This housing is the fixed part of a guided air cylinder. Measure x from its front face, y and z from the bore's axis.

- Bore 40 H8, 15 bar proof. A 20 mm piston travels 250.5 mm between cap spigots 16 mm (front) and 9.5 mm long.
- Guide rods, 20 mm, at y = ±44, ending at x = 202.5 at full stroke. Each runs in two 26 × 30 mm press-in bushes, each with a 4 mm wiper.
- Both ends: M5 at (±53, −20.5), (53, 20.5), (−38, 20.5); 4 mm dowel at (−28, −20.5); M6 at (36, 20).
- Machine: M6 from above or M8 from below with 12 mm centring sleeves, at x = 14, 54, 214, y = ±25.5. M8 in the +y side at x = 54, 134, z = ±18.
- Two T-slots on top for switches: mouth 5.3, inside 6.5, depth 5.2, pitch 17.5 mm.

Height limit 60 mm; 1,000 a year.

Spigots, piston and travel add up to 296 mm. At 1,000 a year that is about 300 m of profile, enough for an extrusion die. The 6063-T6 section brings the bore, both switch slots and 22 mm guide openings.

Each guide opening is bored to 26 mm from the nearer end, which leaves a shoulder to press the bush against. The rear seats run from x = 167 to 201, so the rods never leave bush or wiper. Behind them the opening widens to 27 mm, and the bushes pass freely.

One 6.8 mm hole serves both ways of mounting: it clears an M6 screw and is the tap drill for M8. It leaves 2.1 mm to the bore, where 15 bar gives 1.5 × 20 / 2.1 = 14 MPa. The guide openings, at 44 + 13.5 mm, leave 2.5 mm of side wall in a 120 mm width.

The bore is honed 0.04 mm over, because the hard anodising closes it again.

The part in build123d (millimetres):

```python
"""Body. Extruded body along +x from its front face, centred on the bore."""

import math
from build123d import *

BORE = 40
LEAD_IN = 0.5  # chamfer of the front guide seats
EDGE_BREAK = 0.3  # chamfer of small edges and mouths
CORNER = 1.5  # chamfer of the long edges
DRILL_POINT = 140
M5 = (5, 0.8, 4.2)
M6 = (6, 1, 5)
M8 = (8, 1.25, 6.8)
RUN_OUT = 2  # pitches of drilled hole under a thread
BODY_L, BODY_W, BODY_H = 296, 120, 54
SLOT_PITCH, SLOT_MOUTH, SLOT_LIP, SLOT_W, SLOT_DEPTH = 17.5, 5.3, 1, 6.5, 5.2  # T-slot 8 for proximity switches
SLOT_R = 0.4
MOUNT_X, MOUNT_ROWS = (14, 54, 214), 51
MOUNT_CBORE_D, MOUNT_CBORE_DEPTH = 11, 6.8  # for ISO 4762 M6
MOUNT_THREAD = 15  # M8 in the underside and the far side
SIDE_MOUNT_X, SIDE_MOUNT_ROWS = (54, 134), 36
CENTRING_D, CENTRING_DEPTH = 12, 2.6  # 12 H8 recess for a centring sleeve
END_THREAD = 12  # M6 behind each cap's narrow notch
BORE_COAT = 0.04  # the barrel is honed so much over, and ends at 40.015 (H8) with its hard coat
BORE_LEAD, BORE_LEAD_L = 0.8, 1.4  # 30 degree lead-in for the seals
GUIDE_PITCH = 88
GUIDE_VOID_D, GUIDE_RELIEF_D = 22, 27  # as extruded, and opened up behind the rear seats
BUSH_D, BUSH_L, REAR_BUSH_X = 26, 30, 167
WIPER_L = 4  # in the mouth of each bush's seat; the rods never leave the rear ones
END_NOTCH_Y = 36
END_NOTCH_Z = 20
SCREW_Y, SCREW_Z, SCREW_INNER_Y = 53, 20.5, -38
SCREW_THREAD = 12.5
DOWEL_IN_BODY = 6
DOWEL_Y = -28
DOWEL_PRESS_D = 3.98
DOWEL_DRILL_D = 3.9
GUIDE_YZ = [(side * GUIDE_PITCH / 2, 0) for side in (-1, 1)]
MOUNT_XY = [(x, side * MOUNT_ROWS / 2) for x in MOUNT_X for side in (-1, 1)]
SIDE_MOUNT_XZ = [(x, side * SIDE_MOUNT_ROWS / 2) for x in SIDE_MOUNT_X for side in (-1, 1)]
LOWER_SCREW_YZ = [(-SCREW_Y, -SCREW_Z), (SCREW_Y, -SCREW_Z)]
UPPER_SCREW_YZ = [(SCREW_Y, SCREW_Z), (SCREW_INNER_Y, SCREW_Z)]
SCREW_YZ = LOWER_SCREW_YZ + UPPER_SCREW_YZ
DOWEL_YZ = (DOWEL_Y, -SCREW_Z)  # alike at both ends: it meets solid metal on a cap that is swapped or upside down
SLOT_FLOOR = BODY_H / 2 - SLOT_DEPTH
BARREL_D = BORE + BORE_COAT
REAR_SEAT_X = REAR_BUSH_X + BUSH_L + WIPER_L  # mouth of the rear seats
FRONT = (-1, 0, 0)
REAR = (1, 0, 0)
FAR = (0, 1, 0)
UP = (0, 0, 1)
DOWN = (0, 0, -1)
ENDS = ((0, -1, FRONT), (BODY_L, 1, REAR))  # joint, side and outward way of each cap
HANGING = (Align.CENTER, Align.CENTER, Align.MAX)


def facing(way, *points):
    """Places whose z points that way: out of a face, or along a part."""
    return [Location(Plane(point, x_dir=REAR if way[2] else DOWN, z_dir=way)) for point in points]


def on_end(x, way, spots):
    return facing(way, *[(x, y, z) for y, z in spots])


def drill_depth(thread, depth):
    return depth + RUN_OUT * thread[1]


def hole(places, d, depth, mouth=0, point=0):
    """Plain holes, with a 45 degree mouth and a drill's point of that angle if wanted."""
    with Locations(*places):
        Cylinder(d / 2, depth, align=HANGING, mode=Mode.SUBTRACT)
        if mouth:
            Cone(d / 2, d / 2 + mouth, mouth, align=HANGING, mode=Mode.SUBTRACT)
        if point:
            with Locations((0, 0, -depth)):
                Cone(0, d / 2, d / 2 / math.tan(math.radians(point / 2)), align=HANGING, mode=Mode.SUBTRACT)


def tapped_hole(places, thread, depth, mouth=EDGE_BREAK, point=DRILL_POINT):
    hole(places, thread[0], depth, mouth)
    hole(places, thread[2], drill_depth(thread, depth), point=point)


def slot_outline(y):
    """One T-slot in the body's section, from the +y lip round to the -y lip."""
    top, under = BODY_H / 2, BODY_H / 2 - SLOT_LIP
    side = [(SLOT_MOUTH / 2, top, SLOT_R), (SLOT_MOUTH / 2, under, 0), (SLOT_W / 2, under, 0), (SLOT_W / 2, SLOT_FLOOR, SLOT_R)]
    return [(y + w, z, r) for w, z, r in side] + [(y - w, z, r) for w, z, r in reversed(side)]


def chamfered_outline(w, h, c):
    """A rectangle with chamfered corners, counter-clockwise from the left end of its top edge."""
    a, b = w / 2, h / 2
    return [(c - a, b), (-a, b - c), (-a, c - b), (c - a, -b), (a - c, -b), (a, c - b), (a, b - c), (a - c, b)]


BODY_OUTLINE = [(y, z, 0) for y, z in chamfered_outline(BODY_W, BODY_H, CORNER)] + slot_outline(SLOT_PITCH / 2) + slot_outline(-SLOT_PITCH / 2)

with BuildPart() as body:
    with BuildSketch(Plane.YZ) as section:
        Polygon(*[(y, z) for y, z, _ in BODY_OUTLINE], align=None)
        rounded = [Vector(y, z) for y, z, r in BODY_OUTLINE if r]
        fillet([v for v in section.vertices() if Vector(v) in rounded], SLOT_R)
        Circle(BARREL_D / 2, mode=Mode.SUBTRACT)
        with Locations(*GUIDE_YZ):
            Circle(GUIDE_VOID_D / 2, mode=Mode.SUBTRACT)
    extrude(amount=BODY_L)

    # Four like seats, each for a guide bush and its wiper and each bored from the nearer end
    hole(on_end(0, FRONT, GUIDE_YZ), BUSH_D, WIPER_L + BUSH_L, LEAD_IN)
    hole(on_end(BODY_L, REAR, GUIDE_YZ), GUIDE_RELIEF_D, BODY_L - REAR_SEAT_X - EDGE_BREAK, EDGE_BREAK)
    hole(on_end(REAR_SEAT_X + EDGE_BREAK, REAR, GUIDE_YZ), BUSH_D, EDGE_BREAK + WIPER_L + BUSH_L, EDGE_BREAK)

    # Both ends: lead-in of the bore, cap screws, dowel, end thread
    for x, _, way in ENDS:
        with Locations(*on_end(x, way, [(0, 0)])):
            Cone(BARREL_D / 2, BARREL_D / 2 + BORE_LEAD, BORE_LEAD_L, align=HANGING, mode=Mode.SUBTRACT)
        tapped_hole(on_end(x, way, SCREW_YZ), M5, SCREW_THREAD)
        tapped_hole(on_end(x, way, [(END_NOTCH_Y, END_NOTCH_Z)]), M6, END_THREAD)
        hole(on_end(x, way, [DOWEL_YZ]), DOWEL_PRESS_D, DOWEL_IN_BODY, EDGE_BREAK)
        hole(on_end(x, way, [DOWEL_YZ]), DOWEL_DRILL_D, DOWEL_IN_BODY + 1, point=DRILL_POINT)

    # Mounting holes: M6 through from above, M8 and centring recess from below, M8 in the far side
    above = facing(UP, *[(x, y, BODY_H / 2) for x, y in MOUNT_XY])
    below = facing(DOWN, *[(x, y, -BODY_H / 2) for x, y in MOUNT_XY])
    hole(above, M8[2], BODY_H)
    hole(above, MOUNT_CBORE_D, MOUNT_CBORE_DEPTH, EDGE_BREAK)
    hole(below, M8[0], CENTRING_DEPTH + MOUNT_THREAD)
    hole(below, CENTRING_D, CENTRING_DEPTH, EDGE_BREAK)
    tapped_hole(facing(FAR, *[(x, BODY_W / 2, z) for x, z in SIDE_MOUNT_XZ]), M8, MOUNT_THREAD)

result = body.part
```
